Current for a toy's spinning LED hoop passes through two of these contacts, one per pole. Datum: screw hole, on top of the plastic support.

- Rubs on a nickel-plated steel sleeve, 4.0 mm across, parallel to x, with its axis at y -4.8, z 8.2. The sleeve turns at 600 rpm and can shift by 0.1 mm in its bearings.
- Held by one 1.2 mm tapping screw with a 2.3 mm head. A rib on the support, 0.6 high, has its face at x -1.75 and can stop rotation.
- A 0.5 mm lead is soldered on at the +x side.
- 0.14 A at 3.7 V, steady contact for 18 hours of running.
- A knock may push it sideways; it should spring back.
- 200,000 a year.

Spring, conductor and solder joint in one piece suggest phosphor bronze strip. At 200,000 a year a progressive die pays, and the bends follow on a multi-slide.

Fitted, the leaf stands nearly upright and touches the sleeve's side at y -2.8. It is 0.15 thick and 2.4 wide, and free over about 8 mm. Its stiffness is 3 × 110,000 × 0.000675 / 8³ = 0.44 N/mm, so a sleeve that shifts 0.1 mm changes the contact force by only 0.04 N. A thicker leaf would make the force jump with every wobble: at 0.3 mm it would be eight times as stiff.

A leaf square to the foot only touches the sleeve and presses with no force, so a sleeve that shifts 0.1 mm away breaks the contact. The angle between foot and leaf is therefore 95 degrees. The program draws the leaf free: it reaches 0.7 mm past y -2.8 at the height of the sleeve's axis. Fitted, it then presses with 0.44 × 0.7 = 0.3 N, and with the sleeve shifted 0.1 mm away still with 0.44 × 0.6 = 0.26 N. With the sleeve shifted 0.1 mm toward it, the root sees 3 × 110,000 × 0.15 × 0.8 / (2 × 8²) = 310 MPa, which spring-hard strip bears.

The tip carries a 1.6 mm lip, flared 35 degrees away from the sleeve. The root is bent round 0.4 mm, well over twice the thickness, so it does not crack.

The foot is 3.4 mm square with a 1.4 hole. Its edge lies 0.05 mm from the support's rib, which keeps it square while the screw is driven. A 1.6 mm wide tag reaches out to x 4 for the lead, clear of the screw's head.

The part in build123d (millimetres):

```python
"""Brush. Foot on z = 0 with the screw at the origin; the leaf stands on the -y side and flares at its tip."""

import math
from build123d import *

WALL = 0.92
DRAFT = 0.6
CLEAR_D = 1.4
SLEEVE_D = 4
DECK_SCREW = (14.6, 4.8)
EAR_Z = 20.4
BRUSH_T, BRUSH_W, BRUSH_FOOT_W, BRUSH_BEND, BRUSH_TOP, BRUSH_LIP, BRUSH_FLARE = 0.15, 2.4, 3.4, 0.4, 30.7, 1.6, 35
BRUSH_LEAN = 5      # toward the sleeve; the leaf is drawn free, and the sleeve presses it back by 0.7
BRUSH_TAG, BRUSH_TAG_W = 4, 1.6


def polar(radius, degrees, centre=(0, 0)):
    return centre[0] + radius * math.cos(math.radians(degrees)), centre[1] + radius * math.sin(math.radians(degrees))


def slope(height, degrees=DRAFT):
    return height * math.tan(math.radians(degrees))


BRUSH_Z = EAR_Z + WALL
STAND = (Align.CENTER, Align.CENTER, Align.MIN)
CUT = Mode.SUBTRACT


def post(d, z0, z1, at=(0, 0), draft=DRAFT):
    """A round boss or core pin, d across at its free end z1 and growing by the draft toward z0."""
    radii = (d / 2 + slope(abs(z1 - z0), draft), d / 2)
    with BuildPart() as made, Locations((*at, min(z0, z1))):
        if draft:
            Cone(*(radii if z1 > z0 else radii[::-1]), abs(z1 - z0), align=STAND)
        else:
            Cylinder(d / 2, abs(z1 - z0), align=STAND)
    return made.part


def rod(d, z0, z1, at=(0, 0)):
    return post(d, z0, z1, at, 0)


leaf, high = SLEEVE_D / 2 - DECK_SCREW[1], BRUSH_TOP - BRUSH_Z
tip = leaf + BRUSH_T / 2 - slope(high - BRUSH_T / 2, BRUSH_LEAN)      # where the lip begins
with BuildPart() as brush:
    with BuildSketch(Plane.YZ):
        with BuildLine():
            FilletPolyline((0, BRUSH_T / 2), (leaf + BRUSH_T / 2, BRUSH_T / 2), (tip, high),
                           polar(BRUSH_LIP, 90 - BRUSH_FLARE, (tip, high)), radius=BRUSH_BEND + BRUSH_T / 2)
        trace(line_width=BRUSH_T)
    extrude(amount=BRUSH_W / 2, both=True)
    with BuildSketch():
        RectangleRounded(BRUSH_FOOT_W, BRUSH_FOOT_W, 0.3)
        with Locations((BRUSH_TAG / 2, 0)):     # solder tag
            RectangleRounded(BRUSH_TAG, BRUSH_TAG_W, 0.3)
    extrude(amount=BRUSH_T)
    add(rod(CLEAR_D, 0, 1), mode=CUT)

result = brush.part
```
